Two parallel rails form the top of a hand-pulled pipe carriage and tie its four splayed legs together. Design one; 40 are needed a year.

Measured along the tube from the front leg's bolt:
- The rear leg's bolt is 142 mm behind. Both are M8 and lie in one plane.
- Each bolt runs in a steel sleeve, 11 mm outside and 16 mm long, which passes right through the rail and is welded in.
- Two 3 mm cross links are welded on, at 21 to 24 mm ahead and 158 to 161 mm behind. Their holes are 16.2 mm.
- When the carriage is lifted, up to 300 N acts midway between the legs.
- It works in damp pipe and is handled with bare hands.

The links' 16.2 mm holes call for 16 mm tube. A solid bar would carry the load too, but only adds mass. With a 1.5 mm wall, 300 N in the middle of 142 mm gives 10.7 N m on 227 mm³, or 47 MPa, which S355 takes easily.

That wall would dent under an M8 bolt, so the sleeves take the clamping. Their holes are 11.2 mm through both walls, leaving 0.1 mm a side for the sleeve to slide in before welding.

The tube is sawn to 270 mm, running 32 mm past the front hole and 96 mm past the rear one, and drilled in one setting so that the holes stay parallel. The bore's mouths get a 0.4 mm chamfer, and the welded frame is chromed. Left as sawn, the outer rims of both ends would be sharp and could cut a bare hand, so they are broken by 0.3 mm all round before the frame is welded and chromed.

The part in build123d (millimetres):

```python
"""Upper tube."""

from build123d import *

TUBE_D, TUBE_WALL = 16, 1.5
UPPER_X = (-238, 32)
FRONT_LEG = (0, 320, 375)  # x of the top bolt; lower bolt and axle along the leg
REAR_LEG = (-142, 291, 341)
CRUSH_HOLE = 11.2
LEAD_IN = 0.4
EDGE_BREAK = 0.3  # the outer rims of the sawn ends, for bare hands
UP = (Align.CENTER, Align.CENTER, Align.MIN)
CUT = Mode.SUBTRACT


def rounds(d, z0, z1, places=((0, 0),), mode=Mode.ADD, on=Plane.XY):
    """Cylinders or holes from z0 to z1, square to a plane."""
    with Locations(*[on.location * Pos(x, y, min(z0, z1)) for x, y in places]):
        Cylinder(d / 2, abs(z1 - z0), align=UP, mode=mode)


def lead_in(d, places=((0, 0),), on=Plane.XY):
    """Chamfers the mouths of holes that go down from a plane."""
    with Locations(*[on.location * Pos(x, y, -LEAD_IN) for x, y in places]):
        Cone(d / 2, d / 2 + LEAD_IN, LEAD_IN, align=UP, mode=CUT)


UPPER_HOLES = [leg[0] for leg in (REAR_LEG, FRONT_LEG)]
ends = UPPER_X
holes = UPPER_HOLES

with BuildPart() as tube:
    rounds(TUBE_D, *ends, on=Plane.YZ)
    rounds(TUBE_D - 2 * TUBE_WALL, *ends, mode=CUT, on=Plane.YZ)
    rounds(CRUSH_HOLE, -TUBE_D, TUBE_D, [(x, 0) for x in holes], CUT)
    for end in (Plane((ends[0], 0, 0), z_dir=(-1, 0, 0)), Plane.YZ.offset(ends[1])):
        lead_in(TUBE_D - 2 * TUBE_WALL, on=end)
    chamfer([e for e in tube.edges().filter_by(GeomType.CIRCLE) if e.radius > TUBE_D / 2 - 0.1], EDGE_BREAK)

result = tube.part
```
